A welded stand for a heavy robot needs its top, on which the robot's cast base is bolted; all positions are from the centre of the top face. Four 150 mm square tubes are welded underneath, centred at ±335 mm both ways, with 80 mm wide braces of 5 mm wall between them, centred 350 mm out and right under the plate, and the base's seat lies between diameters of 636 and 910 mm, with eight M24 bolts on an 800 mm circle, 7.5° to each side of every diagonal, reaching 26 mm below the seat, and two 20 mm dowels on the same circle at 45° and 225°. An emergency stop tilts the base with 37 kN m, the seat must be flat after welding, an oil plug 150 mm from the centre must be reached from below, and 100 are needed a year for a dusty indoor hall.

The tilt pulls on the two bolts of one foot: 37 kN m / 0.8 m / 2 = 23 kN each. I take 30 mm S235, which welds well. After 2 mm are milled off, 28 mm of M24 thread remain, more than the bolts' 26 mm.

The plate is 840 mm square, which leaves 10 mm outside the tubes; less the bevel on the underside, 7 mm are flat for the weld, room for a fillet with a throat of 4.9 mm. A 400 mm opening gives access to the oil plug. The outline is plasma-cut and its edges are bevelled by 3 mm, since hands meet them. Four 6.6 mm holes hold the plate on the router for that; they lie on a 520 mm circle, where the base later covers them.

Welding warps the plate, so the seat comes last. On the finished stand a ring from 620 to 910 mm is milled, and the threads and dowel holes are cut in the same state. The cutter runs off the middle 350 mm of each side and leaves 1 mm of the upper bevel there; the sharp points at both ends of that stretch are filed round. All eight threads come out over the braces' ends, so drill and tap run on into the braces' upper edges; that is harmless, for the plate itself ties the tubes there. Paint follows, with the seat masked.

CAD program (CadQuery, mm):

```python
"""Riser top. z = 0 is the underside; the top face is at z = 30, and the milled seat at z = 28."""

import cadquery as cq

PLATE_BEVEL = 3
CLEAR = {6: 6.6}
RISER_TOP = 840
RISER_TOP_T = 30
SKIM = 2  # the base's seat is milled into the top after welding
FOOT_DOWEL_ANGLE = 45
FOOT_DOWEL_D, FOOT_D = 20, 910

# Plate with its window, bevelled on the top and the underside
plate = (
    cq.Workplane("XY")
    .box(RISER_TOP, RISER_TOP, RISER_TOP_T, centered=(True, True, False))
    .edges("|Z")
    .fillet(30)
    .faces(">Z")
    .workplane()
    .hole(400)
    .faces("<Z or >Z")
    .edges()
    .chamfer(PLATE_BEVEL)
)

# Top fixings, foot bolts and foot dowels
plate = (
    plate.faces(">Z")
    .workplane()
    .polarArray(520 / 2, 45, 360, 4)
    .hole(CLEAR[6])
    .polarArray(800 / 2, 37.5, 360, 4)
    .hole(24)
    .polarArray(800 / 2, 52.5, 360, 4)
    .hole(24)
    .polarArray(800 / 2, FOOT_DOWEL_ANGLE, 360, 2)
    .hole(FOOT_DOWEL_D)
)

# Milled seat, 145 wide
seat = (
    cq.Workplane("XY", origin=(0, 0, RISER_TOP_T - SKIM))
    .circle(FOOT_D / 2)
    .circle(FOOT_D / 2 - 145)
    .extrude(SKIM)
)

result = plate.cut(seat)
```
